A hollow shaft joins motor, gear, brake ratchet and encoder in a robot joint. Heights are from its lower end.

- Gear shaft: 45 mm outside, 36 mm bore, enters from 0 to 29 mm.
- Magnet ring: 72 mm bore, bonded, from 2 to 31 mm.
- Bearing: 32 mm outside, 4 mm wide, top at 49.4 mm. It steadies a 25 mm cable tube that runs right through.
- Ratchet: 2 mm thick, underside at 51.9 mm, held by a circlip for a 35 mm shaft.
- Encoder ring: 32 mm bore, from 56.2 to 60.2 mm, with a set screw.
- A brake plate with a 40.6 mm bore surrounds the shaft below the ratchet.
- 2,420 rpm. Brake slip gives 7 N m. Catching at full speed may strike four ratchet teeth with 3 kN each at 24 mm radius, 288 N m in all.
- 2,000 a year.

Every seat here is round and must run true to the others, so the shaft is turned, in quenched and tempered C45, and only the ratchet's slots are milled.

The catching blow settles the joint to the gear. The bore is 0.05 mm under the gear shaft, which gives about 34 MPa of pressure. Over 29 mm, at a friction of 0.12, the press fit holds about 370 N m against 288, with no key to weaken the hollow gear shaft. At its loosest, 0.036 mm with an H6 bore on a k5 gear shaft, it holds about 265 N m. That is still enough, because the magnet ring and this shaft have over half of the rotor's inertia, so less than half of the blow passes through the fit. The body round it is left solid and weighs about 0.6 kg.

Above, the neck is 39 mm outside, clear of the brake plate, and ends in a shoulder under the ratchet. Six flats, 32.5 mm across, would be simpler to mill, but the blow would press near their edges: even spread over the loaded half of each flat, 6.4 by 2 mm, 288 N m gives about 1,160 MPa, while C45 of this size yields at about 370 MPa, quenched and tempered. So 24 slots, 2 mm wide and 1.4 mm deep, drive the ratchet. They run 1.2 mm into the shoulder, which keeps the cutter's round ends below the ratchet. The ratchet's designer is asked for 24 teeth in its bore, 1.9 mm wide, with their tips on a 32.4 mm circle, in quenched and tempered C45 too. The elbow joint's shaft takes the same ratchet, and its designer is asked for the same slots. Each tooth bears on 1.28 by 2 mm at a mean radius of 16.84 mm, so 288 N m, shared evenly by all 24, gives about 280 MPa; bruising still needs checking in repeated stops. The encoder's seat is smaller again, and its ring rests on a step. Inside, a small shoulder stops the tube bearing, and the 27 mm mouth clears the tube by 1 mm all round.

The model, in CadQuery:

```python
"""Rotor shaft 32. Its lower end lies at z = 66."""

from math import hypot
import cadquery as cq

SLIP = 0.02  # off the radius of a spigot
PRESS = 0.025  # on the radius of a press fit that carries torque
SNUG = 0.015  # off the radius of a pressed bearing's seat
BOND = 0.025  # line of retaining compound
LEAD = 0.5  # lead-in chamfer

# The stack on the motor's deck
stack_shaft_r, collar_r, bore_r, steady_r = 17.5, 19.5, 13.5, 16
groove_r, clip_t = 16.5, 1.5
SHEET = 1.5
PRELOAD_Z = 2.4
SPRING_FITTED = 2.3
PLATE_Z = PRELOAD_Z + SPRING_FITTED
STOP_L = 8
STOP_SEAT = 6
STOP_Z = PLATE_Z + SHEET - STOP_SEAT
STOP_ROOM = 0.7  # under the teeth, released; the rotor's end play is 0.5 at most
RATCHET_T = 2
RATCHET_SLOTS = 24  # in the shaft, for the teeth in the ratchet's bore
SLOT_W = 2
SLOT_DEPTH = 1.4  # stays clear of the encoder's seat
SLOT_RUN = 1.2  # into the shoulder, so that the cutter's round ends lie below the ratchet
RATCHET_Z = STOP_Z + STOP_L + STOP_ROOM
STANDOFF = 15  # under the encoder reader
READER_Z = PRELOAD_Z + SHEET + STANDOFF
CODE_T = 4
CODE_GAP = 1.7
motor_code_r = stack_shaft_r - 1.5  # bore of the encoder's ring, which lies on a shoulder
STEADY_W, STEADY_TOP = 4, RATCHET_Z - 2.5  # the bearing that steadies the cable tube is pressed into the rotor shaft, and floats on the tube

# Size 32
ring_h, spline_h, race_h, plate_t = 16, 14, 28, 4
shaft_r, magnet_r = 22.5, 36
stack_l, overhang, deck = 25, 6.5, 109
face = ring_h + 0.5  # the housing's nose and the rigid ring's face
race_z = face + spline_h
plate_z = race_z + race_h
seat_z = plate_z + plate_t
stator_z = seat_z + 1 + overhang
stator_top = stator_z + stack_l
rotor_z = stator_z - 4
shaft_end = stator_top


def corners(points):
    """The corners of a half section; a third number chamfers that corner."""
    out = []
    for k, (r, z, *chamfered) in enumerate(points):
        if not chamfered:
            out.append((r, z))
            continue
        for other in (points[k - 1], points[(k + 1) % len(points)]):
            share = chamfered[0] / hypot(other[0] - r, other[1] - z)
            out.append((r + (other[0] - r) * share, z + (other[1] - z) * share))
    return out


def revolved(points):
    return cq.Workplane("XZ").polyline(corners(points)).close().revolve(360, (0, 0, 0), (0, 1, 0))


magnets, end = stator_z - 2, deck + READER_Z - CODE_GAP
ratchet = deck + RATCHET_Z
seat, code, steady = stack_shaft_r - SLIP, motor_code_r - SLIP / 2, deck + STEADY_TOP
rotor_shaft_profile = [
    (shaft_r - PRESS, rotor_z, LEAD), (magnet_r + 1, rotor_z), (magnet_r + 1, magnets), (magnet_r - BOND, magnets),
    (magnet_r - BOND, stator_top + 3, LEAD),
    (collar_r, stator_top + 3), (collar_r, ratchet), (seat, ratchet), (seat, end - CODE_T, 0.2),
    (code, end - CODE_T), (code, end, 0.3),
    (bore_r, end), (bore_r, steady + 0.5), (steady_r - 0.7, steady + 0.5), (steady_r - 0.7, steady), (steady_r - SNUG, steady),
    (steady_r - SNUG, steady - STEADY_W), (steady_r + 0.1, steady - STEADY_W - LEAD), (steady_r + 0.1, shaft_end),
    (shaft_r - PRESS, shaft_end),
]

# DIN 471 groove over the ratchet: lower flank and width
groove_z, groove_w = ratchet + RATCHET_T, clip_t + 0.1
groove = revolved([(groove_r, groove_z), (collar_r, groove_z), (collar_r, groove_z + groove_w), (groove_r, groove_z + groove_w)])
shaft = revolved(rotor_shaft_profile).cut(groove)

# slots that drive the ratchet
slot_r, slot_z = seat - SLOT_DEPTH, ratchet - SLOT_RUN + SLOT_W / 2  # floor, and centre of the round end
slot = cq.Workplane("YZ", origin=(slot_r, 0, slot_z + 5)).slot2D(10 + SLOT_W, SLOT_W, 90).extrude(5)
for k in range(RATCHET_SLOTS):
    shaft = shaft.cut(slot.rotate((0, 0, 0), (0, 0, 1), 360 * k / RATCHET_SLOTS))

result = shaft
```
